One guard shields the two rotors on one side of an indoor quadcopter from walls and fingers in touches and slow bumps, taken as a level push of 3 N; it goes on and off by hand, and 60,000 are needed a year. The datum lies midway between the two motor axes, which stand 48.2 mm to either side, level with the arms' top face. Each motor, 10 mm across, sits in a sleeve 12.2 mm across with its rim 7.8 mm up, and stands out of it to 15.6 mm; the arm, 7.8 mm wide, leaves it inward, leaning 20° toward the middle, and a catch on each flank, 4.0 to 6.4 mm up, reaches 6.35 mm from the arm's centre line. The propellers sweep 75 mm, with their tips 20 to 22 mm up and no blade below 17.5 mm, and the guard may reach 59 mm out from the line of the axes and 102 mm to either side.

A rail, 2.2 mm wide and 4.4 mm high, passes round the outside of both rotors. It stands at least 4 mm clear of the tips and from 19.4 to 23.8 mm up, so the tips run behind it. Its inner side is open, which keeps it light and lets it go on from outside.

Two struts rise from each motor to the rail, passing under the blades. They are 2 mm wide and taper from 4 to 2.8 mm in height, deepest at the clip, where they bend most. They stay low until they are past the blade tips, and only then step up to the rail: 3 N on the rail's end also lifts the outer strut, under the tips by about 2.4 mm, from 17.1 to 19.5 mm up, and a longer ramp would strike them. A bowed brace ties each pair.

Each C-clip wraps 218° round its sleeve and is 0.3 mm narrower than it, so it grips. Windows take the catches, and a flange rests on the sleeve's rim. Flared lips lead the clip on.

It is moulded in PC-ABS, with four slides for the windows. I estimate that over most of the rail 4 to 7 N of level push brings it to the blades, so 3 N should pass there. The rail's free ends are its weakest part. With the outer strut at a heading of 12.3° they would run 28 mm past it, and 3 N on the tip would move the rail by 6 mm or more at a spot where only 4.7 mm is free. So the outer strut runs straight out to the side and meets the rail 18 mm from its end. At that spot, 7 mm past the line of the axes, the strut then gives about 2 mm, the turning of its joint 1.9 mm and the rail's own bending 0.5 mm, 4.4 mm in all; at the tip it is 5.9 mm where 6.5 mm is free. So 3 N should just pass there too. All this is to be tested, the free ends too, and a fast crash is beyond it.

The model, in build123d:

```python
"""Guard."""

import math
from build123d import *

DRAFT, LEAST_DRAFT = 0.7, 0.6
SLIP = 0.1
BEAM_H = 7.8
ROOT_X = 33.6
SWEEP = 20
ARM_L = 42.6
ROTOR_X = ROOT_X + ARM_L * math.sin(math.radians(SWEEP))
SLEEVE_D = 12.2
CATCH_Z, CATCH_H = 4.0, 2.4
CATCH = [(0, 6.0), (0.6, 6.35), (3.3, 6.35), (4.6, 5.4), (4.3, 4.1)]  # along and across the arm: a sloping back, a flat, and a ramp for the clip's lip
RAIL_END, RAIL_TIP, RAIL_CORNER, RAIL_APEX, WAIST_X, WAIST_Y = 90.8, -13.5, 26, 49.5, 14, 29.8
RAIL_T, RAIL_H, RAIL_Z, RAIL_BEND, RAIL_PARTING = 2.2, 4.4, 19.4, 13, 0.6
STRUT_FORK, STRUT_FORK_Z, STRUT_END_Z = 4.9, -2.5, 15.5
STRUTS = ((0, 41), (110.4, 37.6))  # heading and length from the fork; the outer one runs straight out, to hold the rail near its free end
STRUT_W, STRUT_ROOT_H, STRUT_H, STRUT_PARTING, STUB_L, STUB_H = 2.0, 4.0, 2.8, 0.5, 2.2, 5.2
BRACE_R, BRACE_T, BRACE_H = 16.3, 1.2, 2.0
CLIP_PRELOAD = 0.3  # the free clip is so much narrower than the sleeve
CLIP_ID, CLIP_OD, CLIP_Z0, CLIP_Z1, CLIP_WRAP = SLEEVE_D - CLIP_PRELOAD, 15, -1.0, 8.7, 109
CLIP_LIP_R, CLIP_LIP_TURN, FLANGE_ID = 3.5, 58, 10.8


def prism(plan, z0, z1, lean=DRAFT):
    """The plan at z0, carried to z1 with its sides leaning in by the draft."""
    with BuildPart() as solid:
        for face in plan.faces():
            face = face if face.normal_at().Z * (z1 - z0) > 0 else -face
            extrude(Pos(Z=z0) * face, abs(z1 - z0), taper=lean)
    return solid.part


def peg(d, z0, z1, lean=DRAFT):
    """A round boss or core pin of diameter d at z0."""
    tip = d / 2 - abs(z1 - z0) * math.tan(math.radians(lean))
    with BuildPart() as solid:
        with BuildSketch(Plane.XZ):
            Polygon((0, z0), (d / 2, z0), (tip, z1), (0, z1), align=None)
        revolve(axis=Axis.Z)
    return solid.part


def slab(x0, x1, y0, y1, z0, z1):
    """A block between two corners."""
    return Solid.make_box(abs(x1 - x0), abs(y1 - y0), abs(z1 - z0), Plane((min(x0, x1), min(y0, y1), min(z0, z1))))


def strip(x0, x1, w):
    """A round-ended strip along x, between the centres x0 and x1."""
    with BuildSketch() as plan:
        with Locations(((x0 + x1) / 2, 0)):
            SlotCenterToCenter(x1 - x0, w)
    return plan.sketch


def rail_corners():
    half = [(WAIST_X, WAIST_Y), (ROTOR_X, RAIL_APEX), (RAIL_END, RAIL_CORNER), (RAIL_END, RAIL_TIP)]
    return [(-x, y) for x, y in half[::-1]] + half


def bar_section(plane, wide, high, parting, lean=0.05):
    """A bar that is widest at its parting line, with a small round below and a full one on top."""
    with BuildSketch(plane) as cut:
        with BuildLine():
            top = wide / 2 - lean * (high - parting)
            Line((parting - wide / 2, 0), (wide / 2 - parting, 0))
            RadiusArc((wide / 2 - parting, 0), (wide / 2, parting), -parting)
            Line((wide / 2, parting), (top, high - 0.7))
            RadiusArc((top, high - 0.7), (top - 0.7, high), -0.75)
            Line((top - 0.7, high), (0.7 - top, high))
            RadiusArc((0.7 - top, high), (-top, high - 0.7), -0.75)
            Line((-top, high - 0.7), (-wide / 2, parting))
            RadiusArc((-wide / 2, parting), (parting - wide / 2, 0), -parting)
        make_face()
    return cut.sketch


def strut_spot(strut, share):
    """A point on the underside of a strut of the clip at +x."""
    heading, length = strut
    flat = Vector(length * share, 0).rotate(Axis.Z, heading)
    return Vector(ROTOR_X, STRUT_FORK, STRUT_FORK_Z + (STRUT_END_Z - STRUT_FORK_Z) * share) + flat


def strut_plane(lift=0):
    """The slope on which both struts and the brace lie."""
    fork = strut_spot(STRUTS[0], 0)
    a, b = (strut_spot(strut, 1) - fork for strut in STRUTS)
    return Plane(fork + Vector(0, 0, lift), x_dir=a, z_dir=a.cross(b))


def clip_place():
    return Location((ROTOR_X, 0, 0), (0, 0, 90 - SWEEP))


def clip_plan():
    """The C-clip about the origin before its bore is cut, open toward -x, with a flared lip at each end."""
    inside = CLIP_ID - 0.35
    r, thick = (CLIP_OD + inside) / 4, (CLIP_OD - inside) / 2
    with BuildSketch() as plan:
        with BuildLine() as middle:
            bow = CenterArc((0, 0), r, -CLIP_WRAP, 2 * CLIP_WRAP)
            JernArc(bow @ 1, bow % 1, CLIP_LIP_R, -CLIP_LIP_TURN)
            JernArc(bow @ 0, -(bow % 0), CLIP_LIP_R, CLIP_LIP_TURN)
        SlotArc(middle.wire(), thick)
    return plan.sketch


def clip_window(side):
    """The window for one catch of the clip at +x, through the full thickness of its cheek."""
    corners = [Vector(x, side * y).rotate(Axis.Z, 90 - SWEEP) for x, y in CATCH]
    x0, x1, y0, y1 = (pick(tuple(p)[k] for p in corners) + play for k in (0, 1) for pick, play in ((min, -SLIP), (max, SLIP)))
    # The outer window is cored from outside, and the inner one through the mouth of the clip
    x1, y1 = (CLIP_OD / 2 + 1, y1) if side < 0 else (x1, CLIP_OD / 2)
    return Pos(ROTOR_X) * slab(x0, x1, min(y0, 0), y1, CATCH_Z - SLIP, CATCH_Z + CATCH_H + SLIP)


def clip():
    with BuildPart() as solid:
        add(prism(clip_plan(), CLIP_Z0, CLIP_Z1, LEAST_DRAFT))
        # The bore follows the sleeve's taper above the catches, and has a low bead at its foot, so that it grips at both ends
        with BuildSketch(Plane.XZ):
            r = CLIP_ID / 2
            Polygon((0, CLIP_Z0), (r, CLIP_Z0), (r - 0.04, 0), (r + 0.05, 0.6), (r - 0.04, BEAM_H), (0, BEAM_H), align=None)
        revolve(axis=Axis.Z, mode=Mode.SUBTRACT)
        # A flange lies on the rim of the sleeve, round the outer half of the motor can
        with BuildPart():
            add(peg(CLIP_ID + 1, BEAM_H, CLIP_Z1))
            add(prism(strip(-CLIP_ID, 0, FLANGE_ID), BEAM_H, CLIP_Z1, -2), mode=Mode.SUBTRACT)
        # The lips are rounded off on top
        with BuildSketch(Plane.XZ):
            with BuildLine():
                lips = clip_plan().bounding_box().min.X - 0.1
                Polyline((lips, CLIP_Z1 - 3), (lips - 1, CLIP_Z1 - 3), (lips - 1, CLIP_Z1 + 1), (lips + 3, CLIP_Z1 + 1), (lips + 3, CLIP_Z1))
                RadiusArc((lips + 3, CLIP_Z1), (lips, CLIP_Z1 - 3), -3.1)
            make_face()
        extrude(amount=CLIP_OD, both=True, mode=Mode.SUBTRACT)
    return solid.part


def guard_fork():
    """One clip with its two struts and the brace between them."""
    with BuildPart() as brace:
        with BuildSketch():
            with Locations((ROTOR_X, 0)):
                Circle(BRACE_R + BRACE_T / 2)
                Circle(BRACE_R - BRACE_T / 2, mode=Mode.SUBTRACT)
            Polygon(*[tuple(p)[:2] for p in (strut_spot(STRUTS[0], 0), strut_spot(STRUTS[0], 1), strut_spot(STRUTS[1], 1))], align=None, mode=Mode.INTERSECT)
        extrude(amount=RAIL_Z)
        split(bisect_by=strut_plane(0.3), keep=Keep.TOP)
        split(bisect_by=strut_plane(0.3 + BRACE_H), keep=Keep.BOTTOM)
    with BuildPart() as fork:
        for strut in STRUTS:
            way = Vector(1, 0).rotate(Axis.Z, strut[0])
            end = strut_spot(strut, 1)
            # The strut stays low until it is past the blade tips, then steps up to the rail
            stations = ((strut_spot(strut, 0.02), STRUT_ROOT_H, 0.05), (strut_spot(strut, 0.95), STRUT_H, 0.05), (end, STUB_H, 0), (end + way * STUB_L, STUB_H, 0))
            loft([bar_section(Plane(spot, x_dir=way.rotate(Axis.Z, 90), z_dir=way), STRUT_W, high, STRUT_PARTING, lean) for spot, high, lean in stations], ruled=True)
        split(bisect_by=Plane.XY.offset(CLIP_Z0), keep=Keep.TOP)
        add(Pos(ROTOR_X) * peg(CLIP_ID + 1, CLIP_Z0, CLIP_Z1, 0), mode=Mode.SUBTRACT)
        add(brace.part)
        add(clip_place() * clip())
        add([clip_window(side) for side in (-1, 1)], mode=Mode.SUBTRACT)
    return fork.part


with BuildPart() as guard:
    with BuildLine(Plane.XY.offset(RAIL_Z)) as path:
        FilletPolyline(*rail_corners(), radius=RAIL_BEND)
    sweep(bar_section(Plane((-RAIL_END, RAIL_TIP, RAIL_Z), x_dir=(-1, 0, 0), z_dir=(0, 1, 0)), RAIL_T, RAIL_H, RAIL_PARTING), path.wire())
    # Both ends of the rail are rounded off on top
    with BuildSketch(Plane.YZ):
        with Locations((RAIL_TIP + 1.2, RAIL_Z + RAIL_H)):
            Rectangle(4.4, 6.8)
        with Locations((RAIL_TIP + 3.4, RAIL_Z + RAIL_H - 3.4)):
            Circle(3.45, mode=Mode.SUBTRACT)
    extrude(amount=RAIL_END + RAIL_T, both=True, mode=Mode.SUBTRACT)
    fork = guard_fork()
    add([fork, fork.mirror(Plane.YZ)])

result = guard.part
```
